At the end of a robot's forearm, this part holds the wrist's pitch axis and the mitre gears that turn two drives onto it. Origin: where the pitch axis (y) crosses the forearm's axis (x, forward).

- Forearm: face at x −170 with a recess 100 × 6; eight M10 threads on 144, first at 22.5°; 10 mm pins on 144, above and below.
- Drive-tube bearing: 80 outside, x −62 to −78, with an 86.6 mm snap ring at −74. An 88 mm sleeve fills the bore behind it.
- Pitch reducer: face at y 72, pilot 80, nine M8 on 102.
- Cross-shaft cartridge: face at y −54, pilot 55, four M5 on 72 at 45°.
- Gears: up to 79 mm across, around the origin, in grease.
- On top: M10 × 1 above the origin for a grease nipple, and at y −46 a 6 mm hole, 8 deep, for the gauge that sets the pitch axis to zero.
- Cable clips: two M5, 16 apart, in the left rim (+y) of the flange.

It works between two cheeks at y −64 and 75, over a block that joins them and whose top lies 66 mm below the pitch axis. The pitch drive peaks at 1.5 kN m, and 170 kg hang from the axis. Every kilogram here loads the whole arm. 600 a year.

Weight at the arm's tip decides the material: A356 aluminium, heat treated to T6. The hollow inside, with bores on two crossing axes, asks for a sand casting round cores, which is then machined mainly from three sides.

A barrel of 126 mm lies along the pitch axis and ends in the two machined faces. Inside it a 100 mm chamber clears the gears and holds their grease. The cartridge's four M5 threads run through the chamber's 12 mm end wall, so their screws go in with threadlocker, which also seals them. A 100 mm neck runs back to a flange of 170 × 18 with a 99.9 mm spigot.

The neck is weakest where the sleeve's 88 mm bore leaves a 6 mm wall. There 1.5 kN m and the hanging weight make 1.67 kN m, which gives 42 MPa. Toward the flange the neck widens to 110 mm. The step from 88 to 80 mm in the bore stops the snap ring forward. The gears push the bearing back, and there the sleeve stops the ring, as it stands on the floor of the forearm's recess. So the bearing is located endwise.

CAD program (CadQuery, mm):

```python
"""Wrist housing."""

import cadquery as cq

LEAD_IN = 0.5  # chamfer on seats, spigots and shaft ends
PITCH = {5: 0.8, 8: 1.25}
CLEARANCE = {10: 11}

WRIST_NECK = 170
WRIST_FLANGE_D = 170
WRIST_FLANGE_THICK = 18
BARREL_D, BARREL_RIGHT, BARREL_LEFT, NECK_D = 126, -54, 72, 100
NECK_STEP = 62 + 11.8
NECK_END = -WRIST_NECK - 5
SPIGOT_D = 99.9


def spin(points):
    """The solid that (radius, z) points sweep round z."""
    return cq.Workplane("XZ").polyline(points).close().revolve(360, (0, 0, 0), (0, 1, 0)).val()


def bore(d, depth):
    """A seat with lead-in; its mouth lies at z = 0."""
    r = d / 2
    return spin([(0, -depth), (r, -depth), (r, -LEAD_IN), (r + LEAD_IN, 0), (r + LEAD_IN, 1), (0, 1)])


def blind_hole(d, depth, core, floor):
    """A hole finished to depth in a drilled core of radius core, which runs on to floor."""
    r = d / 2
    return spin([(0, -floor - 0.6 * core), (core, -floor), (core, -depth), (r, -depth), (r, 1), (0, 1)])


def tap(d, depth):
    return blind_hole(d, depth, d / 2 - PITCH[d] / 2, depth + 2 * PITCH[d])


def ream(d, depth):
    return blind_hole(d, depth, d / 2 - 0.03, depth + 1)


def place(workplane, tool):
    """The tool at each of the workplane's points."""
    return workplane.eachpoint(lambda loc: tool.moved(loc), True)


# Planes of the machined faces, looking out of the metal
neck_end = cq.Workplane("ZY", origin=(NECK_END, 0, 0))
flange = cq.Workplane("ZY", origin=(-WRIST_NECK, 0, 0))
left = cq.Workplane("ZX", origin=(0, BARREL_LEFT, 0))
right = cq.Workplane("XZ", origin=(0, BARREL_RIGHT, 0))

# Neck, flange and spigot
flange_back = WRIST_FLANGE_THICK - WRIST_NECK
housing = (
    cq.Workplane("XY")
    .polyline([
        (0, 0), (0, NECK_D / 2), (-100, NECK_D / 2), (20 - WRIST_NECK, 55),
        (20 - WRIST_NECK, 61), (flange_back, 61), (flange_back, WRIST_FLANGE_D / 2),
        (-WRIST_NECK, WRIST_FLANGE_D / 2), (-WRIST_NECK, SPIGOT_D / 2),
        (NECK_END + LEAD_IN, SPIGOT_D / 2), (NECK_END, SPIGOT_D / 2 - LEAD_IN), (NECK_END, 0),
    ])
    .close()
    .revolve(360, (0, 0, 0), (1, 0, 0))
    .edges("%CIRCLE")
    .filter(lambda e: abs(e.radius() - 55) < 0.01)
    .fillet(6)
)

# Barrel, blended into the neck and then faced to length
barrel = (
    cq.Workplane("XZ", origin=(0, BARREL_RIGHT - 3, 0))
    .circle(BARREL_D / 2)
    .extrude(-(BARREL_LEFT - BARREL_RIGHT + 6))
)
housing = housing.union(barrel).edges("not (%CIRCLE or %LINE)").fillet(4)
housing = (
    housing
    .cut(left.circle(BARREL_D / 2 + 2).extrude(4.5))
    .cut(right.circle(BARREL_D / 2 + 2).extrude(4.5))
)

# the mitre gears' chamber
chamber = (
    cq.Workplane("XZ", origin=(0, -42, 0))
    .circle(50)
    .extrude(-88)
    .edges(">Y")
    .fillet(3)
)
housing = housing.cut(chamber)

# Bores of the neck and the barrel
housing = (
    housing
    .cut(neck_end.circle(40).extrude(-146))
    .cut(place(neck_end, bore(88, WRIST_NECK + 5 - NECK_STEP)))
    .cut(place(left, bore(80, 28)))
    .cut(place(right, bore(55, 14)))
)

# Flange bolts, and dowels that keep the pitch axis parallel to the elbow's
housing = (
    housing
    .cut(flange.polarArray(72, 22.5, 360, 8).circle(CLEARANCE[10] / 2).extrude(-WRIST_FLANGE_THICK - 1))
    .cut(flange.pushPoints([(-72, 0), (72, 0)]).circle(10.02 / 2).extrude(-WRIST_FLANGE_THICK - 1))
)

# Pitch carrier bolts, upper sleeve screws and the grease hole
housing = (
    housing
    .cut(place(left.polarArray(51, 90, 360, 9), tap(8, 21)))
    .cut(right.polarArray(36, 45, 360, 4).circle(5 / 2).extrude(-15))
    .cut(cq.Workplane("XY", origin=(0, 0, BARREL_D / 2)).circle(10 / 2).extrude(-15))
)

# Reamed hole for the mastering gauge's pin
housing = housing.cut(place(cq.Workplane("XY", origin=(0, -46, BARREL_D / 2)), ream(6, 8)))

# for the user's cable clips
rim = cq.Workplane("ZX", origin=(WRIST_FLANGE_THICK / 2 - WRIST_NECK, WRIST_FLANGE_D / 2, 0))
housing = housing.cut(place(rim.pushPoints([(-8, 0), (8, 0)]), tap(5, 8)))

result = housing
```
